A servo moves the control surface on a drone's left wing. It is mounted on a removable cover in the lower skin, so that both come out together. 100 covers a year are needed.

Datum: centre of the opening on its seat plane; x toward the leading edge, y toward the tip, z up into the wing, in mm.
- Opening: 56 (x) × 66 (y), corner radius 5, with a 2 mm ledge. The wing's outer surface lies 2 to 4 below the seat and must continue unbroken.
- Bosses for 2.2 mm tapping screws, heads 4.2 across: x ±23, y ±28.
- Servo lugs, undersides at z 6, for the same screws: (−19, 4.5), (19, 4.5), (0, −24.5).
- Output axis parallel to y, at x −7, z 7. Its arm points down through the cover between y 16.5 and 19, is 18 long and swings ±20°.
- Stall torque 0.55 N m, so 31 N along the pushrod.

The outer face has to follow the wing's curve, so the cover is printed by the same means as a wing skin would be, in sintered PA12. It is a solid slab cut from the wing's own shape, 2 to 4 mm thick, with a 0.3 mm seam all round.

Three posts, 5.6 mm across, rise 6 mm to the servo's lugs and have 1.7 mm pilot holes. They spread the 31 N of the rod over a triangle 38 by 29 mm.

The arm passes through a slot of 22 × 4.5 mm. That leaves 1 mm on either side of the arm and room for its full swing. The four cover screws sit in 4.8 mm counterbores with 1.3 mm of nylon under their heads. Towards the trailing edge, where the slab is thinnest, the heads stand slightly proud, which I accept.

The model, in CadQuery:

```python
"""Left servo cover, drawn where it sits in the drone: x forward, y to the left, z up.

The brief's datum lies at (290.1, 392.1, -5) here, its axes turned 10 degrees about z, from x toward y.
"""

import math
import cadquery as cq


def sin(angle):
    return math.sin(math.radians(angle))


def cos(angle):
    return math.cos(math.radians(angle))


def tan(angle):
    return math.tan(math.radians(angle))


X = cq.Vector(1, 0, 0)
Z = cq.Vector(0, 0, 1)
SEAM = 0.3
SKIN = 0.9
KINK = 312
TIP = 675
APEX, SWEEP = 572, 22
KINK_TRAIL, INNER_TRAIL_SWEEP, OUTER_TRAIL_SWEEP = 171, 12, 10
WING_FOIL = ((0.17, 0.165, 0.06), (0.082, 0.08, 0.07))  # nose, middle and tail weights above and below
ELEVON_CHORD = 53
ROD_Y = 400
SERVO_X, SERVO_Z = 72, 2
SERVO_LUGS, SERVO_LUG = [(12, -10), (-26, -10), (-7, -39)], 2
ARM_FROM = 2
ARM_TO = 4.5
BALL_STAND = 3
SERVO_Y = -BALL_STAND - ARM_TO
BAY_AT, BAY, BAY_SEAT = (79, -22), (56, 66, 5), -5
BAY_SCREWS, BAY_SCREW_SEAT = [(x, y) for x in (56, 102) for y in (-50, 6)], -6.3


def lead(y):
    return APEX - y * tan(SWEEP)


def trail(y):
    return KINK_TRAIL - abs(y - KINK) * tan(OUTER_TRAIL_SWEEP if y > KINK else INNER_TRAIL_SWEEP)


HINGE = cq.Plane(
    origin=(trail(ROD_Y) + ELEVON_CHORD, ROD_Y, 0),
    xDir=(cos(OUTER_TRAIL_SWEEP), sin(OUTER_TRAIL_SWEEP), 0),
    normal=(0, 0, 1),
)


def foil_height(weights, share):
    """An aerofoil's height over its chord line, in chords, at a share of the chord."""
    nose, middle, tail = weights
    return math.sqrt(abs(share)) * (1 - share) * (nose * (1 - share) ** 2 + 2 * middle * share * (1 - share) + tail * share ** 2)


def foil_side(front, back, y, weights, side):
    """The upper or lower curve of a section, on the outside of the skin."""
    chord = front - SKIN - back

    def point(t):
        share = t * t
        return cq.Vector(front - SKIN - chord * share, y, side * chord * foil_height(weights, share))

    ways = [(point(k / 14 + 1e-4) - point(k / 14 - 1e-4)).normalized() for k in range(1, 14)]
    normals = [X, *(cq.Vector(way.z, 0, -way.x) * side for way in ways), Z * side]
    points = [point(k / 14) + normal * SKIN for k, normal in enumerate(normals)]
    return cq.Edge.makeSpline(points, parameters=list(range(15)))


def wing_foil(y):
    upper, lower = (foil_side(lead(y), trail(y), y, weights, side) for weights, side in zip(WING_FOIL, (1, -1)))
    return cq.Wire.assembleEdges([upper, lower, cq.Edge.makeLine(upper.endPoint(), lower.endPoint())])


def panel(start, end):
    return cq.Workplane(obj=cq.Solid.makeLoft([wing_foil(start), wing_foil(end)], True))


def bay_prism(inset=0, top=BAY_SEAT):
    """The servo bay's outline, from a height out through the lower skin."""
    return (
        cq.Workplane(HINGE)
        .workplane(offset=top)
        .moveTo(*BAY_AT)
        .rect(BAY[0] - 2 * inset, BAY[1] - 2 * inset)
        .extrude(-20)
        .edges("|Z")
        .fillet(BAY[2] - inset)
    )


def make_left_servo_cover():
    floor = BAY_SEAT - 1.5
    lug_face = SERVO_Z - SERVO_LUG / 2
    lugs = cq.Workplane(HINGE).workplane(offset=lug_face).pushPoints([(SERVO_X - x, SERVO_Y + z) for x, z in SERVO_LUGS])
    screws = cq.Workplane(HINGE).workplane(offset=BAY_SCREW_SEAT).pushPoints(BAY_SCREWS)

    # slot for the arm
    slot = (
        cq.Workplane(HINGE)
        .pushPoints([(SERVO_X, SERVO_Y + (ARM_FROM + ARM_TO) / 2)])
        .slot2D(22, 4.5)
        .extrude(-20)
    )

    return (
        panel(KINK, TIP)
        .intersect(bay_prism(SEAM))
        .union(lugs.circle(2.8).extrude(floor - lug_face, combine=False))
        .cut(lugs.circle(0.85).extrude(-6, combine=False))
        .cut(slot)
        .cut(screws.circle(2.4).extrude(-10, combine=False))
        .cut(screws.circle(1.2).extrude(5, both=True, combine=False))
    )


result = make_left_servo_cover()
```
